Design the post that stands between a mobile robot's chassis plate and the cabinet above, 179.5 mm higher. An M6 screw comes through the plate from below and another through the cabinet's floor from above, both on the post's axis. Up to 220 N of cabinet weight rests on it. The cabinet stands on four posts, and nothing else holds it sideways. It also carries the upper eye of a gas spring, 125 mm above the plate. The eye turns on a shoulder screw with an 8 mm shoulder and an M6 thread 11 mm long, square to the post, and its middle lies 6 mm from the post's face. With the spring locked and half the robot's weight on its wheel it pushes with 280 N, of which 235 N acts level and across that screw. At 145 mm the post passes a 25 mm hole in a plastic cover. 100 posts are made a year.

The shoulder screw decides the section. On a round bar its shoulder would touch along a line and could tilt; a hexagon bar offers a flat 11.5 mm wide without any milling. Bright steel hexagon, 20 mm across flats, measures 23.1 over its corners and still passes the 25 mm hole.

The bar is sawn to 179.5 mm and tapped M6, 16 mm deep, at both ends. A third M6 thread goes in across one flat, 125 mm up.

The cabinet can give way sideways as its posts bend, so the post is reckoned as held by the chassis plate alone. The spring's 235 N then bends it with at most 235 × 125 = 29,400 N mm, which is 35 MPa at the corners, little for steel. At the foot, a screw that pulls with 5 kN would let one edge lift: the pressure's middle would shift by 5.9 mm, and the whole face stays pressed only up to 2.4 mm (833 mm³ / 346 mm²). So the lower screw must be of class 12.9 and tightened with 16 N m. It then pulls with about 13 kN, and the shift is 2.3 mm. The weight adds less than 1 MPa. The eye's middle lies 16 mm off the axis, so it also twists the post with 3.8 N m. The upper end, clamped with 5 kN, holds about 5 N m by friction (5 kN × 0.15 × 7 mm), and the foot holds more. Zinc plating protects the steel.

The model, in CadQuery:

```python
"""Front column."""

import math
import cadquery as cq

BAR = 25
LOW_RAIL_Z = 287
BEARER_Z = LOW_RAIL_Z - BAR
CHASSIS_Z, CHASSIS_T = 64, 6
CHASSIS_TOP = CHASSIS_Z + CHASSIS_T
BEARER_X = (-150, 60)
PITCH = {2: 0.4, 2.5: 0.45, 3: 0.5, 4: 0.7, 5: 0.8, 6: 1, 8: 1.25, 10: 1.5, 12: 1.75}
X = cq.Vector(1, 0, 0)
Y = cq.Vector(0, 1, 0)
Z = cq.Vector(0, 0, 1)


def tapped(at, along, size, length):
    """A thread is plain at its major diameter."""
    r = (size - PITCH[size]) / 2
    depth = length + 2 * PITCH[size]
    point = r / math.tan(math.radians(59))
    profile = [(0, 0), (size / 2, 0), (size / 2, length), (r, length), (r, depth), (0, depth + point)]
    plane = cq.Plane(origin=at, xDir=X, normal=X.cross(along))
    return cq.Workplane(plane).polyline(profile).close().revolve(360, (0, 0), (0, 1))


SHOULDER_SCREWS = {8: (6, 11, 13, 5.5, 4), 10: (8, 13, 16, 7, 5), 16: (12, 18, 24, 11, 8)}
COLUMN_D = 20
COLUMN_L = BEARER_Z - BAR / 2 - CHASSIS_TOP
PIVOT_X = BEARER_X[1]
SPRING_HEAD = (PIVOT_X, 195)
EYE_BORE = 8


def shoulder_thread(d, at, along):
    size, length, *_ = SHOULDER_SCREWS[d]
    return tapped(at, along, size, length + 1.6 * PITCH[size])


def make_front_column():
    """Hexagonal, so that the gas spring's screw seats on a flat."""
    return (
        cq.Workplane("XY")
        .polygon(6, COLUMN_D / math.cos(math.radians(30)))
        .extrude(COLUMN_L)
        .cut(tapped((0, 0, 0), Z, 6, 16))
        .cut(tapped((0, 0, COLUMN_L), -Z, 6, 16))
        .cut(shoulder_thread(EYE_BORE, (0, -COLUMN_D / 2, SPRING_HEAD[1] - CHASSIS_TOP), Y))
    )


result = make_front_column()
```
